- Upright frame across a small rover's hull, joining floor, side walls and covers. One design serves nose, middle and tail; 60 a year.
- Datum: middle of the lower edge. The hull is 266 mm wide inside and 62.5 high.
- M3 screws enter from the sides at heights 4 and 58.5, from below at ±28, and from above at ±28 and ±78.
- M3 screws enter the face at (±48, 4.5), (±48, 58), (±113, 11.5) and (±113, 52.5).
- At the nose, two posts stand at ±96.5, with feet at height 1.5. M4 screws pass through to them at heights 25.5 and 49.5; 3 mm dowels, pressed into the frame, sit at 7.5 and 56.5.
- Leads pass within ±85, between heights 20 and 52.
- Each post brings 60 N rearward, acting 113.5 mm below the datum.

The frame is mostly a carrier of threads in its edges and face. I cut it by laser from 6 mm 6061-T6 plate, then drill and tap it in a jig, and ream the dowel holes to 3 H7. Six millimetres leaves 1.5 mm beside an M3 thread in the edge.

The load is small. About its foot each post brings 60 × 115 = 6.9 N m, so an upper M4 screw pulls with about 115 N.

A window of 176 × 46.5 mm passes the leads and leaves 8 mm above and below, enough for the vertical screws. Two openings of 22 × 30 mm at ±116 are spare cable ways. Between window and opening stands a 17 mm upright with the M4 holes in its middle, 6.25 mm from either edge. The hole pattern is symmetrical and goes right through the face, so the same piece fits all three places.

CAD program (FreeCAD, mm):

```python
"""Cross frame, drawn lying flat: x runs across the hull, y up from the lower edge, z through the plate."""

import FreeCAD as App
import Part
from FreeCAD import Vector

CLEAR = {3: 3.4, 4: 4.5, 5: 5.5, 6: 6.6}
CORE = {3: 2.5, 4: 3.3, 5: 4.2}
PITCH = {3: 0.5, 4: 0.7, 5: 0.8}
BODY_X = 135
TAIL_Y = 302
BELLY_Z = 187
WALL_H = 64
SKIN_T, SHEET_T, FRAME_T, RAIL = 2, 1.5, 6, 8
INNER_X, FLOOR_Z, TOP_Z = BODY_X - SKIN_T, BELLY_Z + SHEET_T, BELLY_Z + WALL_H
FRAME_WINDOW_X, FRAME_BORDER, FRAME_SCREW_X, FRAME_THREAD = 88, 8, 28, 7.5
RAIL_ZS = [FLOOR_Z + RAIL / 2, TOP_Z - RAIL / 2]
SKIN_SCREW_X, SKIN_SCREW_Z = 48, 246.5
SKIN_SCREWS = [(s * x, z) for s in (-1, 1) for x, z in ((113, 241), (113, 200), (SKIN_SCREW_X, SKIN_SCREW_Z), (SKIN_SCREW_X, 193))]
COVER_SCREW_XS = [s * x for s in (-1, 1) for x in (FRAME_SCREW_X, 78)]
ARM_X = 96.5
POST_SCREW_ZS = [214, 238]
POST_DOWEL, POST_DOWEL_ZS = (3, 12), [196, 245]


def holes(points, diameter, way=(0, 0, 1), depth=TAIL_Y):
    """Drills that enter at the points, against way."""
    return [Part.makeCylinder(diameter / 2, depth, Vector(*p), Vector(*way) * -1) for p in points]


def tapped(points, size, way, depth):
    """Blind threads, drilled three pitches deeper."""
    return holes(points, size, way, depth) + holes(points, CORE[size], way, depth + 3 * PITCH[size])


def rounded_block(x, y, width, height, radius):
    """A block through the plate, centred on x, y, with rounded upright edges."""
    block = Part.makeBox(width, height, FRAME_T, Vector(x - width / 2, y - height / 2, 0))
    upright = [e for e in block.Edges if e.BoundBox.ZLength > FRAME_T / 2]
    return block.makeFillet(radius, upright)


FRAME_H = TOP_Z - FLOOR_Z
FRAME_FACE_TAPS = [(x, z - FLOOR_Z, FRAME_T) for x, z in SKIN_SCREWS]
FRAME_SIDE_TAPS = {s: [(s * INNER_X, z - FLOOR_Z, FRAME_T / 2) for z in RAIL_ZS] for s in (-1, 1)}
FRAME_EDGE_TAPS = {-1: [(s * FRAME_SCREW_X, 0, FRAME_T / 2) for s in (-1, 1)], 1: [(x, FRAME_H, FRAME_T / 2) for x in COVER_SCREW_XS]}
FRAME_DOWELS = [(s * ARM_X, z - FLOOR_Z, FRAME_T) for s in (-1, 1) for z in POST_DOWEL_ZS]


def frame_blank():
    blank = Part.makeBox(2 * INNER_X, FRAME_H, FRAME_T, Vector(-INNER_X, 0, 0))
    cuts = [rounded_block(0, FRAME_H / 2, 2 * FRAME_WINDOW_X, FRAME_H - 2 * FRAME_BORDER, 6)]
    cuts += holes([(s * ARM_X, z - FLOOR_Z, FRAME_T) for s in (-1, 1) for z in POST_SCREW_ZS], CLEAR[4])
    cuts += [rounded_block(s * 116, FRAME_H / 2, 22, 30, 5) for s in (-1, 1)]  # cable way
    return blank.cut(cuts)


part = frame_blank()
part = part.cut(holes(FRAME_FACE_TAPS, 3))
part = part.cut(holes(FRAME_DOWELS, POST_DOWEL[0]))
for s in (-1, 1):
    for drill in tapped(FRAME_SIDE_TAPS[s], 3, (s, 0, 0), FRAME_THREAD):
        part = part.cut(drill)
    part = part.cut(holes(FRAME_EDGE_TAPS[s], 3, (0, s, 0), FRAME_BORDER + 1))

result = part.removeSplitter()
Part.show(result)
```
